Three links hold a tripod's legs at their spread. Each joins a hub on the centre column to one leg, and folds with it.

- Pivots: a 4 mm rivet at each end, the two parallel and 203.4 mm apart.
- Each end sits in a fork whose slot is 14.6 mm wide at the pivot.
- At the hub, a round body stands 11 mm behind the pivot. The link swings through about 90 degrees, from nearly level to upright, and must not touch it.
- Load: 200 N of pull, with the feet on slippery ground and 8 kg on the mount.
- Outdoors, in dew. The whole stand is carried by hand, so keep it light.
- Yearly need: 9,000.

With 200 N of pull and little mass allowed, a length of aluminium tube is enough: 14 mm across with a 1.5 mm wall. It fills the fork with 0.3 mm free on each side, so the forks guide it without spacers.

The rivet bears on two walls: 200/(2 x 1.5 x 4) = 17 MPa, which is low for 6063-T6.

The ends run 7 mm past the pivots. That leaves 4.9 mm of metal beyond each hole. When the link swings, its square corner sweeps a radius of √(7² + 7²) = 9.9 mm and clears the hub's body by 1.1 mm. The ends can therefore stay plain saw cuts, with no flattening or end fittings.

The holes are 4.2 mm, so the link turns freely on its rivets. Both are drilled in one jig, which fixes their distance and keeps them parallel. Anodising protects it from dew.

The model, in OpenSCAD:

```openscad
// Stay.

$fn = 96;
eps = 0.01;

SPREAD = 30.5;
PIVOT_R = 47;
COLLAR_1 = 453;
COLUMN_END = -402;
HUB_DOWN = 10;
HUB_PIN_R = 33;
HUB_Z = COLUMN_END + HUB_DOWN;
FORK_X = -33;
FORK_Z = 24;
RIVET_D = 4;
STAY_D = 14;
STAY_WALL = 1.5;
STAY_END = 7;

// Radius and height of a stay's outer rivet.
function fork_at(spread) =
    let (down = COLLAR_1 - FORK_Z)
    [
        PIVOT_R + down * sin(spread) + FORK_X * cos(spread),
        FORK_X * sin(spread) - down * cos(spread)
    ];

STAY_L = norm(fork_at(SPREAD) - [HUB_PIN_R, HUB_Z]);
STAY_HOLES = [0, STAY_L];

module holes() {
    for (z = STAY_HOLES)
        translate([0, 0, z])
            rotate([90, 0, 0])
                cylinder(d = RIVET_D + 0.2, h = 2 * STAY_D, center = true);
}

module stay() {
    difference() {
        translate([0, 0, -STAY_END])
            difference() {
                cylinder(d = STAY_D, h = STAY_L + 2 * STAY_END);
                translate([0, 0, -eps])
                    cylinder(r = STAY_D / 2 - STAY_WALL, h = STAY_L + 2 * STAY_END + 2 * eps);
            }
        holes();
    }
}

stay();
```
